- Where a suspension arm leaves a robot mower's nose, the opening round it must be covered against clippings and splashes.
- The arm there is a bar 30 mm wide and 23.6 high, with a cable channel 23 wide along its underside, open below. All positions are measured outward along it from the mower's centreline.
- The body's skin crosses at about 64 mm. Its opening is 50 wide at the top, ends 29 above the arm's axis and is open below.
- At 80 mm the arm widens into a clamp.
- The arm pivots at 16 mm and swings 9 degrees up and down. The cover rides with it and must not jam in the opening.
- It is slipped on over the arm's inner end, which is hardly larger than the bar.
- Sun, mud, hosing, 0 to 40 °C.
- 60,000 a year.

The cover has to grip a rectangular bar, fill most of a larger hole and forgive a touch at the edge. EPDM stands sun and water, and a two-part press mould suits the shape, because every step widens toward the open base.

The base is 48 x 41.6 mm, just inside the 50 mm opening. With the arm fully raised, its upper edge reaches 48.5 x sin 9° + 20.8 x cos 9° = 28.1 mm, under the 29 mm available. From there the boot steps down in ribs over 15 mm to the bar, and ends 0.5 mm short of the clamp.

The stepped wall, about 1.6 mm thick, stays soft. At the small end the hole is up to 0.7 mm a side smaller than the bar, so the boot holds itself without a clip. It is a splash guard and not a seal, since the opening and the arm's channel stay free below. Above the boot, too, a gap of 29 - 20.8 = 8.2 mm stays open with the arm level, and 16 mm with it fully lowered, so it keeps out only part of the clippings. That misses the brief, which wants the opening covered. A strip brush must be added on the skin's inner face above the opening, with soft bristles that hang 20 mm below its upper edge: they cover the 16 mm gap, and bend aside as the arm rises, so that nothing jams.

The part in FreeCAD (millimetres):

```python
"""Axle boot. Ribbed, and tight on the arm; Z runs outward along the arm's axis from the boot's base, which lies 64.5 mm from the mower's centreline."""

import FreeCAD as App
import Part
from FreeCAD import Vector

length, width, r = 30, 23.6, 1.5
x, y = length / 2 - r, width / 2 - r  # centres of the rounded corners
up = Vector(0, 0, 1)

# The wall's section, as (z, grow) from the beam's outline
levels = [(0, 9), (3.5, 8.6), (5, 6.4), (8, 6.1), (9.5, 4), (12, 3.7), (13.5, 1.8), (15, 1.6)]
inner = [(0, 7.5 - 0.4 / 3.5)]
inner += [(z - 1, grow - 1.5) for z, grow in levels[1:-2]]
inner += [(12.3, 0.1), (15, 0.1 - 1.1 * 2.7 / 3.7)]

points = [Vector(x + r + grow, y, z) for z, grow in levels + inner[::-1]]
section = Part.Face(Part.makePolygon(points + points[:1]))
turned = section.rotated(Vector(x, y, 0), up, 90)

# Two sides and two corners, then the same again half a turn round
half = [
    section.extrude(Vector(0, -2 * y, 0)),
    section.revolve(Vector(x, y, 0), up, 90),
    turned.extrude(Vector(-2 * x, 0, 0)),
    turned.translated(Vector(-2 * x, 0, 0)).revolve(Vector(-x, y, 0), up, 90),
]
parts = half + [s.rotated(Vector(0, 0, 0), up, 180) for s in half]

result = parts[0].multiFuse(parts[1:]).removeSplitter()
Part.show(result)
```
